In a robot vacuum's dust bin, a round felt filter lies over the air outlet. This part holds it down and lets the user lift it out for cleaning. Heights are in mm from the felt's upper face as fitted.

1. Felt: polypropylene needle felt, 75 across, 1 thick when free, with an 8 hole in the middle. It is to come out together with your part.
2. Bin: carries the felt on a rim of 35 inner radius, 1.3 wide, and on ribs. In the centre is an eye, 7.0 across at its narrowest, from −0.85 to −5.55, open below.
3. Room: down to −8.4 under the eye and up to 10 above the felt.
4. Air pushes the felt down with about 1.3 N. The part must stay in when the bin is tipped out and knocked, yet come out by hand with less than 15 N.
5. As much felt as possible stays open.
6. Dust, occasional rinsing. 100,000 a year.

A snap into the central eye needs no tool and leaves the felt's edge free of clips. Polypropylene bends repeatedly without cracking and can be rinsed.

The peg is split into two legs, 3.5 mm wide and 1.2 mm thick, standing 6.8 mm apart over their outsides. Their barbs reach 7.9 mm across and catch under the eye. The barbs' upper faces slope at 45 degrees, so a pull squeezes the legs together. I estimate about 12 N to release them, which has to be tested.

A rim 75 mm across covers the felt's outer 2.5 mm and presses the inner 1.3 mm of that onto the bin's seat. Two thin crossed bars, 1.3 mm wide, join it to the centre and leave most of the felt open. They rise to 8 mm in the middle, where fingers can pinch them. The felt is welded under rim and hub, so both come out together.

The barbs need two slides in the mould; the rest opens straight.

CAD program (CadQuery, mm):

```python
"""Filter ring. The felt is welded under its rim and hub. Its split peg snaps through the bin's eye and holds the felt on the seat; pinched by its spokes, it pulls out with about 12 N."""

import math
import cadquery as cq

DRAFT = 0.7
BLOWER_Z = 31
FOAM_FITTED = 2.85
BIN_WALL = 1.2
SHELF_Z = BLOWER_Z + FOAM_FITTED
FILTER_D = 75
FILTER_T = 1
FILTER_LAND = 2.5
PLENUM = 3.5
FILTER_Z = SHELF_Z + BIN_WALL + PLENUM
RING_Z, RING_H, EYE_D, PEG_W, PEG_BARB = FILTER_Z + 0.85 * FILTER_T, 4, 7, 3.5, 0.45
PEG_CREST = SHELF_Z - RING_Z - PEG_BARB
SLOPE = math.tan(math.radians(DRAFT))


def turned(*corners):
    """The revolve about z of an outline in (r, z)."""
    return cq.Workplane("XZ").polyline(corners).close().revolve(360, (0, 0, 0), (0, 1, 0))


def post(d, root, tip, lead=0.3):
    """A drafted boss or peg, d across at its chamfered tip."""
    way = math.copysign(lead, tip - root)
    return turned((0, root), (d / 2 + SLOPE * abs(tip - root), root), (d / 2, tip - way), (d / 2 - lead, tip), (0, tip))


r, leg, tip = FILTER_D / 2, EYE_D / 2 - 0.1, EYE_D / 2 + PEG_BARB
barb = (leg, PEG_CREST + PEG_BARB + 0.1), (tip, PEG_CREST), (tip, PEG_CREST - 0.2), (leg - 0.2, PEG_CREST - 1.6)
peg = turned((leg - 1.2, 0), (leg, 0), *barb, (leg - 1, PEG_CREST - 1.6))
peg = peg.intersect(cq.Workplane("XY").rect(2 * EYE_D, PEG_W).extrude(PEG_CREST - 2))
ridge = turned((0, 0), (r - 0.5, 0), (r - 0.5, RING_H - 0.5), (10, 2 * RING_H), (0, 2 * RING_H))
spoke = cq.Workplane("XY").rect(FILTER_D, 1.3).extrude(2 * RING_H, taper=DRAFT).intersect(ridge)

ring = turned((r - FILTER_LAND, 0), (r, 0), (r - 0.05, RING_H), (r - 1.3, RING_H), (r - 1.34, 1.2), (r - FILTER_LAND, 1.2))
for angle in (45, 135):
    ring = ring.union(spoke.rotate((0, 0, 0), (0, 0, 1), angle))
ring = ring.union(post(EYE_D + 4, 0, 1.3)).union(peg)

result = ring
```
